- Holds the lower ends of sixteen rubber bands that spring a hopping robot's leg.
- Bands: four bundles of four, each band 4.5 mm wide when stretched. They rise vertically to an anchor above, along lines 15° either side of the fore-and-aft (y) axis. The innermost band starts 14.5 mm from the leg's axis, at 4.7 mm pitch.
- Pull: 8 N a band at rest, for weeks; 21 N at full stroke.
- It bears up against a guide block with a flat underside 18 x 18 mm (datum). The block has M2 threads at x = ±7, and 2.5 mm sockets 1.9 mm deep at (6.5, 5.5) and (-6.5, -5.5).
- A 4 mm square rod slides through the centre and mustn't touch.
- Room below the datum: 30 mm.
- Quantity: five a year.

The bands press this part against its block, so the fastening only locates it; the arms do the work. Each carries 4 × 21 = 84 N, centred 23.8 mm out. That bends the arm's root, 5 x 7.5 mm, to about 20 MPa. Round the hub's holes I estimate 31 MPa, and 12 at rest, still to be tested. Sintered PA12 should take this if the arms lie in the print's layers.

Inward of the root each arm flares to 9.5 mm wide and runs into a 22 mm hub, 10.5 mm high. The bands' seat has 2 mm rounded edges so that it doesn't cut the rubber, and is 19.5 mm long for four bands. A lip 2.5 mm high at the tip keeps them on.

The rod passes through a 5.1 mm square hole, 0.55 mm clear on each side. Two 2.2 mm pegs enter the block's sockets and stop the hook turning. Two M2 screws hold it, with their heads in 2 mm deep wells.

CAD program (CadQuery, mm):

```python
"""Lower hook, drawn upside down. The face on z = 0 meets the block's datum; the hook is fitted turned over about the x axis, so z points down and y is reversed."""

import cadquery as cq

SIDES = (-1, 1)
CLEAR = {2: 2.2, 2.5: 2.7, 3: 3.2}  # ISO 273, fine series
LEAD_IN = 0.3
PRINT_PLAY = 0.3  # printed part that slides on its mate
ROD = 4
HOOK_SPLAY = 15  # each arm from the y axis
HOOK_TURNS = (90 - HOOK_SPLAY, 90 + HOOK_SPLAY, 270 - HOOK_SPLAY, 270 + HOOK_SPLAY)
HOOK_REACH, HOOK_W, HOOK_H = 38, 5, 10.5
HOOK_SEAT_Z, HOOK_SEAT_R, HOOK_SEAT_FROM, HOOK_SEAT_TO = 7.5, 2, 14, 33.5
HOOK_LIP_Z, HOOK_TIP_Z = 10, 3
HOOK_HUB_D, HOOK_HUB_CHAMFER = 22, 2  # the hub carries the arms' bending round the rod, behind the bands
HOOK_ROOT_FROM, HOOK_ROOT_W, HOOK_ROOT_H = 8, 9.5, 9.5  # each arm flares from its seat into the hub
HOOK_SCREW_SEAT_Z, HOOK_SCREW_WELL_D = 8.5, 4.4
HOOK_SCREW_X = 7
PEG_D, PEG_H, PEG_PLACES = 2.2, 1.6, ((6.5, 5.5), (-6.5, -5.5))
ROD_WAY = ROD + 0.8


def root_section(w, h):
    """Section of an arm's root, standing on the x axis, with its top corners rounded."""
    return (
        cq.Sketch()
        .polygon([(-w / 2, 0), (w / 2, 0), (w / 2, h), (-w / 2, h), (-w / 2, 0)])
        .vertices(">Y")
        .fillet(HOOK_SEAT_R)
    )


def hook_cross():
    """Hub and four arms, standing on z = 0. Each arm has a flared root, a rounded seat for the bands and a lip at its tip."""
    arm = (
        cq.Workplane("XZ")
        .polyline([
            (HOOK_SEAT_FROM, 0),
            (HOOK_REACH, HOOK_TIP_Z),
            (HOOK_REACH, HOOK_LIP_Z),
            (HOOK_SEAT_TO, HOOK_LIP_Z),
            (HOOK_SEAT_TO, HOOK_SEAT_Z),
            (HOOK_SEAT_FROM, HOOK_SEAT_Z),
        ])
        .close()
        .extrude(HOOK_W / 2, both=True)
        .edges("|Y and (>X or >Z)")
        .fillet(1)
    )
    seat_length = HOOK_SEAT_TO - HOOK_SEAT_FROM
    seat = (
        cq.Workplane("YZ", origin=(HOOK_SEAT_FROM, 0, 0))
        .rect(HOOK_W, 2 * HOOK_SEAT_Z)
        .extrude(seat_length)
        .edges("|X")
        .fillet(HOOK_SEAT_R)
    )
    seat_waste = (
        cq.Workplane("YZ", origin=(HOOK_SEAT_FROM, 0, HOOK_SEAT_Z))
        .rect(HOOK_W, 2 * HOOK_SEAT_R)
        .extrude(seat_length)
        .cut(seat)
    )
    root = (
        cq.Workplane("YZ", origin=(HOOK_ROOT_FROM, 0, 0))
        .placeSketch(
            root_section(HOOK_ROOT_W, HOOK_ROOT_H),
            root_section(HOOK_W, HOOK_SEAT_Z).moved(
                cq.Location(cq.Vector(0, 0, HOOK_SEAT_FROM - HOOK_ROOT_FROM))
            ),
        )
        .loft(ruled=True)
    )
    arm = arm.cut(seat_waste).union(root)

    cross = (
        cq.Workplane("XY")
        .circle(HOOK_HUB_D / 2)
        .extrude(HOOK_H)
        .faces(">Z")
        .edges()
        .chamfer(HOOK_HUB_CHAMFER)
    )
    for a in HOOK_TURNS:
        cross = cross.union(arm.rotate((0, 0, 0), (0, 0, 1), a))
    return cross


def square_socket(width, depth):
    """Room for the rod, from a mouth with a lead-in on z = 0 upward."""
    lead_in = (
        cq.Workplane("XY")
        .rect(width + 2 * LEAD_IN, width + 2 * LEAD_IN)
        .extrude(LEAD_IN, taper=45)
    )
    return cq.Workplane("XY").rect(width, width).extrude(depth).union(lead_in)


cross, way = hook_cross(), square_socket(ROD_WAY + PRINT_PLAY, HOOK_H)
pegs = (
    cq.Workplane("XY")
    .pushPoints([(x, -y) for x, y in PEG_PLACES])
    .circle(PEG_D / 2)
    .extrude(-PEG_H)
    .faces("<Z")
    .edges()
    .chamfer(LEAD_IN)
)
hook = (
    cross.union(pegs)
    .cut(way)
    .faces(">Z")
    .workplane(origin=(0, 0, HOOK_H))
    .pushPoints([(s * HOOK_SCREW_X, 0) for s in SIDES])
    .cboreHole(CLEAR[2], HOOK_SCREW_WELL_D, HOOK_H - HOOK_SCREW_SEAT_Z)
)

result = hook
```
